- Job: takes the motor's torque from a reducer pulley, drives one belt pulley of a laser gantry and passes the rest on to a coupling.
- Datum: middle of the belt pulley, positive toward the coupling.
- Belt pulley: bore 14 mm, from -9.8 to +9.8, with a 5 x 5 x 16 key at 0.
- Two ball bearings, 12 x 28 x 8 mm: outer rings held between caps at -18 and +18. The shaft must float 0.2 mm in all.
- Reducer pulley: bore 12 mm, from 32 to 49, with a 4 x 4 x 10 key at 39.5.
- Coupling: clamping bore 12 mm, from 53.5. The next shaft begins at 72.5.
- Load: 3 N·m at most; the reducer belt pulls 116 N sideways at 39.5, and more with pretension.
- Indoors, smoke and dust.
- 300 a year.

Everything on this shaft has to slide on from an end, so the diameters fall outward from the middle. The belt pulley's seat is 13.98 mm and ends at 9.9 mm each side. Those ends are the shoulders that the bearings are pressed against, which leaves 0.1 mm to each cap.

The journals are 12.01 mm for a press fit. Beyond 18.5 mm the long end drops to 11.98 mm, so the front bearing slides freely until it reaches its journal, and the reducer pulley and coupling go on by hand. The shaft ends at 67.5 mm, with 14 mm in the coupling and 5 mm clear of the next shaft.

It is stainless 303, turned, keyseated and ground. The belt's 116 N acts 25.6 mm from the front bearing's middle: 2,970 N·mm on 12 mm is 17.5 MPa, so there is ample room for pretension.

CAD program (build123d, mm):

```python
"""Right shaft."""

from build123d import *

Y_SPAN = 350  # between the two Y modules
WIDTH = 42
BEARING_W = 8
SHAFT_D = 12
SEAT_D, SEAT_EDGE, BEARING_FIT, SLIP = 14, 0.3, 0.01, 0.02  # the line pulley's seat; journals are m5, seats and free ends f6
CAP_T = 3
LINE_KEY = dict(shaft=SEAT_D, width=5, length=16, seat=3, way=2.3)  # DIN 6885
REDUCER_KEY = dict(shaft=SHAFT_D, width=4, length=10, seat=2.5, way=1.8)  # DIN 6885
END_FLOAT = 0.2
SHOULDER = WIDTH / 2 - CAP_T - BEARING_W - END_FLOAT / 2  # each bearing is pressed up to it
PULLEY_Z = 11
PULLEY_FACE = 13
FLANGE_T = 1
FACE_LOW, FACE_MIDDLE, FACE_HIGH = (PULLEY_Z + FLANGE_T + k * PULLEY_FACE / 2 for k in range(3))
COUPLING_X = (-130.5, 105)
SHAFT_BACK, SHAFT_GAP = 18.5, 2.5  # a shaft's end behind its pulley's middle, and short of a coupling's middle
RIGHT_SHAFT = Y_SPAN / 2 - COUPLING_X[1] - SHAFT_GAP
X = Vector(1, 0, 0)
Z = Vector(0, 0, 1)
CUT = Mode.SUBTRACT


def outline(points, mode=Mode.ADD):
    """A polygon in the open sketch; a third number rounds that corner."""
    if sum(a[0] * b[1] - b[0] * a[1] for a, b in zip(points, points[1:] + points[:1])) < 0:
        points = points[::-1]
    face = Face(Wire.make_polygon([p[:2] for p in points]))
    for x, y, radius in (p for p in points if len(p) > 2):
        face = face.fillet_2d(radius, [face.vertices().sort_by_distance((x, y, 0))[0]])
    add(face, mode=mode)


def turned(points, mode=Mode.ADD):
    """Revolves (radius, z) points about Z."""
    with BuildSketch(Plane.XZ) as section:
        outline(points)
    revolve(section.sketch, Axis.Z, mode=mode)


def keyseat(middle, key):
    with BuildSketch(Plane((key["shaft"] / 2, 0, middle), x_dir=Z, z_dir=X)) as seat:
        SlotOverall(key["length"], key["width"])
    extrude(seat.sketch, -key["seat"], mode=CUT)


def pulley_shaft(back=SHAFT_BACK, front=SHAFT_BACK):
    """The pulley's seat, whose ends are the bearings' shoulders, a journal on each side, and a free end where the shaft runs on."""
    seat, journal, free = (SEAT_D - SLIP) / 2, (SHAFT_D + BEARING_FIT) / 2, (SHAFT_D - SLIP) / 2

    def side(end):
        tip, step = (free, [(journal, SHAFT_BACK), (free, SHAFT_BACK)]) if end > SHAFT_BACK else (journal, [])
        return [(seat, SHOULDER - SEAT_EDGE), (seat - SEAT_EDGE, SHOULDER), (journal, SHOULDER), *step, (tip, end - 0.5), (tip - 0.5, end), (0, end)]

    turned([(r, -z) for r, z in side(back)[::-1]] + side(front))


REDUCER_KEY_Z = WIDTH / 2 + FACE_MIDDLE
end = RIGHT_SHAFT

with BuildPart() as part:
    pulley_shaft(front=end)
    keyseat(0, LINE_KEY)
    keyseat(REDUCER_KEY_Z, REDUCER_KEY)

result = part.part
```
